We need the outer body of a toy quadcopter: it guards four rotors, covers the electronics and holds two lamps. Datum: the flat top of the hub that carries it, at the craft's centre; +y is the nose, sizes in mm.

- Rotors of 75 diameter at (±53, ±53), blades from +9 to +14. A wall may push a guard inward with 20 N and must not reach a blade.
- Hub posts, cupped for 3.2 bosses, seats at radius 26 right and left (+8.3), 34 nose (+15.5), 26 tail (+19.5). Screws of 1.4 thread come up through them, 3 deep.
- Arms 3 square on the diagonals, axes at +2.5.
- Electronics and leads up to +22 over the hub.
- Two 3 mm lamps, flange 3.8 x 1, pointing up at (±9.5, 93.5), flange top at +5.3. Each has a twin lead 1.1 across, which must never drop into a rotor.

The craft must fit a 250 square tray. Keep it light; 100,000 a year.

A body that gets knocked and must stay light suits polypropylene, injection moulded in one piece, hollow from below with a 0.75 mm wall. It parts at the flat rim. The side skirts lean 22 degrees, so their six windows a side shut off steel on steel and no slides are needed.

The guard rings have a 98.6 mm bore and 106.4 mm outside, so neighbours merge. As a hoop, a ring gives at most about 12 mm under 20 N. A wall starts 16 mm from the blade tips, so about 4 mm should remain.

A canopy arches over the electronics. Bosses bored 1.1 mm reach down to the hub's posts, and notches 3.6 mm wide at the top clear the arms. Each lamp sits in a 3.1 mm hole in the floor of a scoop open to the front, with a boss between them for a clamp. Ribs on the leads' way have 0.95 mm slots that squeeze the 1.1 mm leads. Three crested ribs run down the tail.

CAD program (build123d, mm):

```python
"""Shell. The brief's datum, the flat top of the hub, is at z = 21.5 here (RIM_Z)."""

from functools import cache
from math import cos, degrees, hypot, radians, sin, sqrt, tan
from build123d import *

ARM_R = 75  # centre to each rotor axis
ARM_ANGLES = (45, 135, 225, 315)  # front right, front left, rear left, rear right
DRAFT = 1
WALL = 0.75
SHELL_DRAFT = 2
RIM_Z = 21.5  # the flat lower edge
BORE_R, RING_R, RING_TOP = 49.3, 53.2, 29
RING_EDGE, RING_SHOULDER = 1.7, 1.0
DECK_TOP, DECK_R, DECK_IN = 35, 1150, 12  # the deck is a shallow dome
SIDE_WEB, FRONT_WEB, REAR_WEB = (109.3, 22, 1.7, 0.9), (111.8, 12, 6, 0), (111, 12, 5, 0)  # radius at the rim, lean of the skirt, edge radius, droop that blends it into the rings
CHEEK_R, CHEEK_LEAN, CHEEK_TOP, CHEEK_FROM, CHEEK_SPAN = 110.8, 34, 27.9, 15, 12  # the skirt stands out at both ends of its windows
WINDOWS, WINDOW_PITCH, WINDOW_W, WINDOW_CORNER, WINDOW_Z = 6, 4.9, 6.2, 0.7, (22.6, 27.4)
CANOPY_AXIS_Z, CANOPY_ARC = 22, 150
CANOPY = [(54, 9.8), (46, 14.6), (35, 19.7), (20, 23.7), (0, 25.6), (-16, 25.2), (-37, 22.3), (-55, 17.7), (-67, 13.6), (-77, 9.2)]  # y, radius
RIB_PITCH, RIB_W, RIB_H, RIB_CREST = 10.5, 7.2, 4.3, 2  # the section from its buried foot: sloping flanks that meet in a crest
RIB_FOOT = 1.5  # below its path
RIB_PATH = [(86, 28), (93, 29.9), (100, 29.8), (105, 29), (108.8, 26.2), (110.5, 19)]  # radius, z
SCOOP_X, SCOOP_Y, SCOOP_Z, SCOOP_R = 9.5, 92, 33.4, 5.4
WEB_HOLES = [(0, 66), (-65.5, 0), (65.5, 0), (0, -79.5)]
WEB_HOLE_D, WEB_SINK_D, WEB_SINK = 1.3, 3.6, 0.7
NOTCH_W, NOTCH_TOP = 3.6, 25.8
GUSSET = [(88, 32), (100, 22)]  # x, z of its sloping edge: a rib behind the middle bar of the windows
NECK_RIB_T, NECK_RIB_Z, NECK_R = 0.7, 27.5, ARM_R / sqrt(2)
MOUNTS = [(26, 29.8), (34, 37), (26, 29.8), (26, 41)]  # radius and z of the shell's screws: right, nose, left, tail
COMB_Y, COMB_Z, COMB_W, COMB_X = 29.5, 36, 18, 4.5  # a slotted rib that keeps the lamps' leads off the nose post
PINCH_W, PINCH_H = 0.95, 2.6  # slots that squeeze a lamp's bonded twin lead across its width
SCREW_L = 4
PILOT_D = 1.1
BOSS_D = 3.2
LEAD_IN = 0.3
LED_FLANGE_H = 1
LED_Y, LED_SEAT_Z, LED_SEAT_D, LED_BOSS_D = 93.5, 26.8, 3.1, 4.6
CLAMP_TOP = LED_SEAT_Z - LED_FLANGE_H
BOTTOM = (Align.CENTER, Align.CENTER, Align.MIN)


def slope(angle):
    return tan(radians(angle))


def polar(r, angle, z=0):
    return Vector(r * cos(radians(angle)), r * sin(radians(angle)), z)


def deck_z(r):
    return DECK_TOP - DECK_R + sqrt(DECK_R**2 - r**2)


def skirt(foot_r, lean, z, wall=0):
    """The point of a leaning skirt at height z, or of its inner face."""
    return (foot_r - (z - RIM_Z) * slope(lean) - wall / cos(radians(lean)), z)


def upright(angle, origin=(0, 0, 0)):
    """An upright plane whose x axis points at that angle."""
    return Plane(origin, x_dir=polar(1, angle), z_dir=polar(1, angle - 90))


@cache
def shell_form(wall):
    """The shell as a solid; with a wall, the room inside it. Both run on below the rim."""
    low = RIM_Z - 1 - wall
    with BuildPart() as form:
        # Deck: four quarters, each with its own edge
        for start, (foot_r, lean, edge_r, droop) in zip(ARM_ANGLES, (FRONT_WEB, SIDE_WEB, REAR_WEB, SIDE_WEB)):
            with BuildSketch(upright(start)) as quarter:
                with BuildLine():
                    edge = skirt(foot_r, lean, deck_z(foot_r - 2) - droop - wall, wall)[0]
                    deck = Spline(*[(r, deck_z(r) - wall) for r in (DECK_IN, edge / 3, edge * 2 / 3)], (edge, deck_z(edge) - droop - wall))
                    Polyline(deck @ 1, skirt(foot_r, lean, low, wall), (DECK_IN, low), deck @ 0)
                make_face()
                fillet(quarter.vertices().sort_by(Axis.X)[-2], edge_r - wall)
            revolve(axis=Axis.Z, revolution_arc=90)
        with Locations((0, 0, low)):
            Cylinder(DECK_IN + 2, RING_TOP - low + 3, align=BOTTOM)
        # Cheeks beside the windows
        cheek_from = CHEEK_FROM + degrees(wall / CHEEK_R)
        for start in (cheek_from, -cheek_from - CHEEK_SPAN, 180 + cheek_from, 180 - cheek_from - CHEEK_SPAN):
            with BuildSketch(upright(start)):
                top = CHEEK_TOP - wall
                Polygon((CHEEK_R - 8, low), skirt(CHEEK_R, CHEEK_LEAN, low, wall), skirt(CHEEK_R, CHEEK_LEAN, top, wall), (CHEEK_R - 8, top), align=None)
            revolve(axis=Axis.Z, revolution_arc=CHEEK_SPAN)
        # Canopy
        with BuildSketch(Plane((0, 0, CANOPY_AXIS_Z), x_dir=(0, 1, 0), z_dir=Vector(1, 0, 0).rotate(Axis.Y, -CANOPY_ARC / 2))):
            with BuildLine():
                spine = Spline(*CANOPY, mode=Mode.PRIVATE)
                crown = Spline(*[spine @ (k / 12) + (spine % (k / 12)).rotate(Axis.Z, 90) * wall for k in range(13)])
                Polyline(crown @ 1, ((crown @ 1).X, 0), ((crown @ 0).X, 0), crown @ 0)
            make_face()
        revolve(axis=Axis((0, 0, CANOPY_AXIS_Z), (0, 1, 0)), revolution_arc=CANOPY_ARC)
        # Ribs down the rear web
        for angle in (270 - RIB_PITCH, 270, 270 + RIB_PITCH):
            with BuildLine():
                path = Spline(*[polar(r, angle, z) for r, z in RIB_PATH])
            with BuildSketch(Plane(path @ 0, x_dir=polar(1, angle + 90), z_dir=path % 0)):
                with BuildLine():
                    half, peak = RIB_W / 2 - wall, (RIB_H - 1.4 * wall) * (1 + 1 / RIB_CREST)
                    flanks = Bezier((-half, -RIB_FOOT), (0, peak - RIB_FOOT), (half, -RIB_FOOT), weights=[1, RIB_CREST, 1])
                    Line(flanks @ 1, flanks @ 0)
                make_face()
            sweep(path=path)
        # Guard rings
        for angle in ARM_ANGLES:
            centre, top = polar(ARM_R, angle), RING_TOP - wall
            with BuildSketch(upright(angle + 180, centre)) as ring:
                inner = [(BORE_R - 1, top)] if wall else [(BORE_R + RING_SHOULDER, top), (BORE_R - 1, top - RING_SHOULDER)]
                Polygon((BORE_R - 1, low), skirt(RING_R, SHELL_DRAFT, low, wall), skirt(RING_R, SHELL_DRAFT, top, wall), *inner, align=None)
                fillet(ring.vertices().sort_by(Axis.X)[-2], RING_EDGE - wall)
            revolve(axis=Axis(centre, (0, 0, 1)))
        for angle in ARM_ANGLES:
            with BuildSketch(upright(angle, polar(ARM_R, angle))):
                top = CANOPY_AXIS_Z + 30
                Polygon((0, low - 3), skirt(BORE_R, -SHELL_DRAFT, low - 3, -wall), skirt(BORE_R, -SHELL_DRAFT, top, -wall), (0, top), align=None)
            revolve(axis=Axis(polar(ARM_R, angle), (0, 0, 1)), mode=Mode.SUBTRACT)
        # Lamp scoops
        for x in (-SCOOP_X, SCOOP_X):
            r = SCOOP_R + wall
            with BuildSketch(upright(90, (x, SCOOP_Y, SCOOP_Z))):
                with BuildLine():
                    nose = CenterArc((0, 0), r, 90, 90)
                    Polyline(nose @ 1, (25, 0), (25, r), nose @ 0)
                make_face()
            revolve(axis=Axis((x, 0, SCOOP_Z), (0, 1, 0)), mode=Mode.SUBTRACT)
        # Sinks round the four small holes
        for x, y in WEB_HOLES:
            with Locations((x, y, deck_z(hypot(x, y)) - WEB_SINK - wall)):
                Cone(WEB_HOLE_D / 2 + 0.2 + wall / 3, WEB_SINK_D - WEB_HOLE_D / 2 - 0.2 + wall, 2 * WEB_SINK + wall / 2, align=BOTTOM, mode=Mode.SUBTRACT)
    return form.part


@cache
def shell_skin():
    with BuildPart() as skin:
        add(shell_form(0))
        split(bisect_by=Plane.XY.offset(RIM_Z))
    return skin.part


def mounts():
    """Where the shell's bosses meet the hub's posts."""
    return [polar(r, 90 * k, z) for k, (r, z) in enumerate(MOUNTS)]


def shell_boss():  # cored up to the wall
    with BuildPart() as boss:
        Cone(BOSS_D / 2 - 0.1, BOSS_D / 2, 2 * SCREW_L, align=BOTTOM)
        Cylinder(PILOT_D / 2, 2 * SCREW_L, align=BOTTOM, mode=Mode.SUBTRACT)
        Cone(PILOT_D / 2 + LEAD_IN, PILOT_D / 2, LEAD_IN, align=BOTTOM, mode=Mode.SUBTRACT)
    return boss.part


def pinch_slot():  # through a rib, with a flared mouth
    with BuildPart() as slot:
        with BuildSketch(Plane.XZ):
            side = [(PINCH_W / 2 + 0.4, 0), (PINCH_W / 2 + 0.02, 0.7), (PINCH_W / 2, PINCH_H)]
            Polygon(*side, *[(-x, z) for x, z in side[::-1]], align=None)
        extrude(amount=NECK_RIB_T, both=True)
    return slot.part


@cache
def shell_room():
    """The room under the shell, less its bosses and ribs."""
    with BuildPart() as room:
        add(shell_form(WALL))
        with Locations(*mounts(), (0, LED_Y, CLAMP_TOP)):
            add(shell_boss(), mode=Mode.SUBTRACT)
        with Locations((-SCOOP_X, LED_Y, LED_SEAT_Z), (SCOOP_X, LED_Y, LED_SEAT_Z)):
            Cone(LED_BOSS_D / 2, LED_BOSS_D / 2 + 3 * slope(DRAFT), 3, align=BOTTOM, mode=Mode.SUBTRACT)
        with BuildSketch(Plane.XY.offset(NECK_RIB_Z)):  # a rib across each neck
            with PolarLocations(NECK_R, 4):
                Rectangle(NECK_RIB_T, 12)
        extrude(amount=15, taper=-DRAFT / 2, mode=Mode.SUBTRACT)
        with BuildSketch(Plane.XY.offset(COMB_Z)):
            with Locations((0, COMB_Y)):
                Rectangle(COMB_W, NECK_RIB_T)
        extrude(amount=10, taper=-DRAFT / 2, mode=Mode.SUBTRACT)
        with Locations((0, NECK_R, NECK_RIB_Z), (-COMB_X, COMB_Y, COMB_Z), (COMB_X, COMB_Y, COMB_Z)):
            add(pinch_slot())
        for angle in (0, 180):
            for (r, z), thickness in ((GUSSET[0], NECK_RIB_T + 0.2), (GUSSET[1], NECK_RIB_T)):
                with BuildSketch(Plane.XY.offset(z)):
                    with Locations(polar((r + SIDE_WEB[0] + 2) / 2, angle)):
                        Rectangle(SIDE_WEB[0] + 2 - r, thickness)
            loft(mode=Mode.SUBTRACT)
    return room.part


@cache
def shell_windows():
    with BuildPart() as windows:
        for side in (0, 180):
            for k in range(WINDOWS):
                angle = side + (k - (WINDOWS - 1) / 2) * WINDOW_PITCH
                with BuildSketch(upright(angle + 90, polar(SIDE_WEB[0] - 4.5, angle, sum(WINDOW_Z) / 2))):
                    RectangleRounded(WINDOW_W, WINDOW_Z[1] - WINDOW_Z[0], WINDOW_CORNER)
                extrude(amount=5)
    return windows.part


@cache
def shell_notches():
    with BuildPart() as notches:
        for angle in ARM_ANGLES:
            with BuildSketch(upright(angle + 90, polar(ARM_R - BORE_R - 2, angle, NOTCH_TOP))):
                Trapezoid(NOTCH_W + 0.4, 6, 90 - SHELL_DRAFT, align=(Align.CENTER, Align.MAX))
            extrude(amount=3)
    return notches.part


@cache
def shell_holes():
    with BuildPart() as holes:
        with Locations(*[(x, y, RING_TOP) for x, y in WEB_HOLES]):
            Cylinder(WEB_HOLE_D / 2, 6, align=BOTTOM)
        with Locations((-SCOOP_X, LED_Y, LED_SEAT_Z), (SCOOP_X, LED_Y, LED_SEAT_Z)):
            Cylinder(LED_SEAT_D / 2, 4, align=BOTTOM)
            Cone(LED_SEAT_D / 2 + 0.2, LED_SEAT_D / 2, LEAD_IN, align=BOTTOM)
    return holes.part


with BuildPart() as shell:
    add(shell_skin())
    add(shell_room(), mode=Mode.SUBTRACT)
    add(shell_windows(), mode=Mode.SUBTRACT)
    add(shell_notches(), mode=Mode.SUBTRACT)
    add(shell_holes(), mode=Mode.SUBTRACT)

result = shell.part
```
